- Carries a cross shaft in a robot's wrist fork. One of the two per arm is also the pivot on which the fork swings.
- Datum: the apex of the shaft's mitre gear, z = 0, outward.
- Inside: two 6004 bearings (20 × 42 × 12 mm) at z = 44 to 56 and 78 to 90.
- Pivot place: fork bore 55 mm from z = 64 to 86. Further in, the wrist body holds a 6911 bearing (55 mm bore) at z = 41 to 54 and a lip seal for 55 mm at z = 55 to 62. Radial load up to 11.5 kN at the 6911. Grease must not leak along the fork bore.
- Other place: fork bore 55 mm from z = 38 to 86.
- Both bores open into a pocket 84 mm wide with its floor at z = 86, and four M5 threads on a 72 mm circle. A setting shim of about 0.5 mm lies on the floor. Gears turn above z = 93.5, each 62 mm across: one on this axis from z = 96, its mate 58 mm to the side from z = 93.5. The screws' heads must pass beside them.
- Fitted from outside; must be removable.
- 6,000 a year.

One part serves both places, so it is made for the harder one. The pivot load acts 16.5 mm from the fork's face: 11.5 kN × 16.5 mm = 190 N m, or 14 MPa on a section of 55 by 36 mm. Stiffness and fits rule, not strength.

C45 is turned, hardened where the seal runs, and ground to 54.98 mm outside, so it slides through the fork and the 6911. A 1.5 mm ramp at the inner end spares the seal's lip. Both bearing seats are ground to 41.99 mm, and the 36 mm bore between them leaves a shoulder for each bearing.

The O-ring groove is centred at z = 70, inside the fork bore and over that thicker wall.

The flange is 82 mm across and ends at z = 92, under the gears. It has four holes for M5 screws and two M5 threads that jack the sleeve out.

CAD program (CadQuery, mm):

```python
"""Bearing sleeve."""

import cadquery as cq

RAMP = 1.5  # the length of a shaft's chamfer that a seal passes
BEARING_FIT = 0.01
SQUEEZED = 0.78
CLEAR = {5: 5.5}
EDGE = 0.5

BEARINGS = {"6004": (20, 42, 12)}  # ISO 15: bore, outside, width
SLEEVE_D, SLEEVE_START = 55, 40
SHIM = 0.5  # one of 0.3 to 0.7 is chosen for each mitre pair, to set its backlash
CROSS_BEARINGS = (44, 78)
CHEEK_FLOOR, SLEEVE_END, SLEEVE_FLANGE_D = -86, 92, 82
SLEEVE_FIT, SLEEVE_CORD, SLEEVE_SEAL_AT = SLEEVE_D - 2 * BEARING_FIT, 2.5, 70
CROSS_GAP = (CROSS_BEARINGS[0] + BEARINGS["6004"][2], CROSS_BEARINGS[1])

fit_r, flange_r, flange_z = SLEEVE_FIT / 2, SLEEVE_FLANGE_D / 2, SHIM - CHEEK_FLOOR
seat_r, bore_r = (BEARINGS["6004"][1] - BEARING_FIT) / 2, 36 / 2

outside = [
    (fit_r - EDGE, SLEEVE_START),
    (fit_r, SLEEVE_START + RAMP),
    (fit_r, flange_z),
    (flange_r - EDGE, flange_z),
    (flange_r, flange_z + EDGE),
    (flange_r, SLEEVE_END - EDGE),
    (flange_r - EDGE, SLEEVE_END),
]
bore = [
    (seat_r + EDGE, SLEEVE_START),
    (seat_r, SLEEVE_START + EDGE),
    (seat_r, CROSS_GAP[0]),
    (bore_r + EDGE, CROSS_GAP[0]),
    (bore_r, CROSS_GAP[0] + EDGE),
    (bore_r, CROSS_GAP[1] - EDGE),
    (bore_r + EDGE, CROSS_GAP[1]),
    (seat_r, CROSS_GAP[1]),
    (seat_r, SLEEVE_END - EDGE),
    (seat_r + EDGE, SLEEVE_END),
]

seal_groove = (
    cq.Workplane("XY", origin=(0, 0, SLEEVE_SEAL_AT - 1.7))
    .circle(SLEEVE_D)
    .circle(SLEEVE_D / 2 - SQUEEZED * SLEEVE_CORD)
    .extrude(2 * 1.7)
)

sleeve = (
    cq.Workplane("XZ")
    .polyline(outside + bore[::-1])
    .close()
    .revolve(360, (0, 0), (0, 1))
    .cut(seal_groove)
)

# bolt holes, then the jacking threads, all through the flange
sleeve = (
    sleeve.faces(">Z")
    .workplane(origin=(0, 0, SLEEVE_END))
    .polarArray(36, 45, 360, 4)
    .hole(CLEAR[5], 7)
)
sleeve = (
    sleeve.faces(">Z")
    .workplane(origin=(0, 0, SLEEVE_END))
    .polarArray(36, 90, 360, 2)
    .hole(5, 8)
)

result = sleeve
```
